We need the outline and holes of the circuit board that fills the middle of a toy quadcopter, 200,000 a year. Datum: craft centre, rear at +y.

Four motors of 6 mm diameter pass through it, 25 mm out on the diagonals, after it is in place. Two 0.5 mm leads rise beside each, 21.5 mm out, and are soldered from above. The body holds the motors; the board only has to be clamped, by 1 mm screws 16 mm out on the diagonals, and located by 0.9 mm pegs at (±9.6, -5.5).

The shell's inside lies 9.5 mm from the centre at the middle of each side and 3.9 mm from each motor's axis. At the rear an opening 9.6 mm wide lets a slide switch reach the skin, its face at y = 10.6 and its locating pins at (±1.5, 9.33). Two cell leads of 0.7 mm come up at (±8.5, 2.95), and an aerial wire of 0.5 mm starts at (8.1, -0.5). All wire sizes are over the insulation; only the bare ends enter the solder holes. Mass counts.

Since the body carries the motors, the board needs little strength. It is glass-epoxy, FR4, only 0.5 mm thick, routed from a panel.

The outline is an X with hollow flanks, 9.2 mm from the centre at the waists, which follows the shell. Each arm ends in a ring with a 6.2 mm hole, so a motor slides through with 0.1 mm all round, and an outer radius of 3.7 mm, which stays 0.2 mm off the shell. A keyway 1.4 mm wide on the ring's inner side lets both leads ride down with the motor. Their two solder holes lie just inward, 1.3 mm apart.

A 9 mm tab at the rear carries the switch out to the skin, with 0.9 mm holes for its pins. The pegs enter open notches 1.0 mm wide, which fix the board without taking room from its middle. Screw holes are 1.2 mm, free of the thread. Further holes take the cell's leads and the aerial.

The model, in OpenSCAD:

```openscad
// Control board.

$fn = 96;

ARM = 25;  // centre to motor axis
ROTORS = [315, 225, 135, 45];  // front left, front right, rear right, rear left
MOTOR_D = 6;
RING_PLAY = 0.2;
BOARD_T = 0.5;
BOARD_WAIST = 9.2;
BOARD_FLANK = 17.5;
RING_R = 3.7;
TAB_W = 9;  // at the rear a tab carries the switch out to the skin
TAB_WAIST = 10.7;
PEG_AT = [9.6, -5.5];  // two pegs of the lower shell stand in notches of its edge
PEG_D = 0.9;
PEG_PLAY = 0.1;
KEYWAY_AT = 21.7;  // in each ring, on its inner side: the leads ride in it as the motor is pressed in
KEYWAY_W = 1.4;
LEAD_AT = 20.2;
LEAD_PITCH = 1.3;
LEAD_HOLE = 0.5;
CELL_LEAD_AT = [8.5, 2.95];
CELL_LEAD_HOLE = 0.7;
AERIAL_AT = [8.1, -0.5];
AERIAL_HOLE = 0.5;
SCREW_AT = 16;
SCREW_CLEAR = 1.2;
SWITCH_Y = 9;
SWITCH_PEGS = [[-1.5, 0.33], [1.5, 0.33]];
SWITCH_PEG_HOLE = 0.9;

// Children on each arm, x outward; at the motor's axis unless another reach is given.
module on_arms(reach = ARM)
    for (angle = ROTORS)
        rotate(angle) translate([reach, 0]) children();

// Children at each of the board's two pegs, x outward.
module on_pegs()
    for (side = [0, 1])
        mirror([side, 0]) translate(PEG_AT) children();

// A slot that runs outward from the origin, with round ends.
module slot(width, length = 2)
    hull()
        for (x = [0, length])
            translate([x, 0]) circle(d = width);

module flank()
    circle(BOARD_FLANK, $fn = 360);

// Hollow flanks and a ring round each motor, with fillets where they meet.
module arms()
    offset(r = -0.5) offset(delta = 0.5)
        union() {
            difference() {
                circle(ARM);
                for (angle = [0:90:270])
                    rotate(angle) translate([BOARD_WAIST + BOARD_FLANK, 0]) flank();
            }
            on_arms() circle(RING_R);
        }

module tab()
    difference() {
        translate([-TAB_W / 2, 0]) square([TAB_W, 2 * TAB_WAIST]);
        translate([0, TAB_WAIST + BOARD_FLANK]) flank();
    }

// The routed shape: hollow flanks, a ring with a keyway round each motor, the switch's tab and the pegs' notches.
module board_outline()
    difference() {
        // the tab's corners are rounded, outer and inner
        offset(r = 0.4) offset(delta = -0.4)
            offset(r = -0.4) offset(delta = 0.4)
                union() {
                    arms();
                    tab();
                }
        on_arms() circle(d = MOTOR_D + RING_PLAY);
        on_arms(KEYWAY_AT) slot(KEYWAY_W);
        on_pegs() slot(PEG_D + PEG_PLAY);
    }

module holes() {
    on_arms(SCREW_AT) circle(d = SCREW_CLEAR);
    on_arms(LEAD_AT)
        for (side = [-1, 1])
            translate([0, side * LEAD_PITCH / 2]) circle(d = LEAD_HOLE);
    for (side = [-1, 1])
        translate([side * CELL_LEAD_AT[0], CELL_LEAD_AT[1]]) circle(d = CELL_LEAD_HOLE);
    translate(AERIAL_AT) circle(d = AERIAL_HOLE);
    translate([0, SWITCH_Y])
        for (peg = SWITCH_PEGS)
            translate(peg) circle(d = SWITCH_PEG_HOLE);
}

linear_extrude(BOARD_T)
    difference() {
        board_outline();
        holes();
    }
```
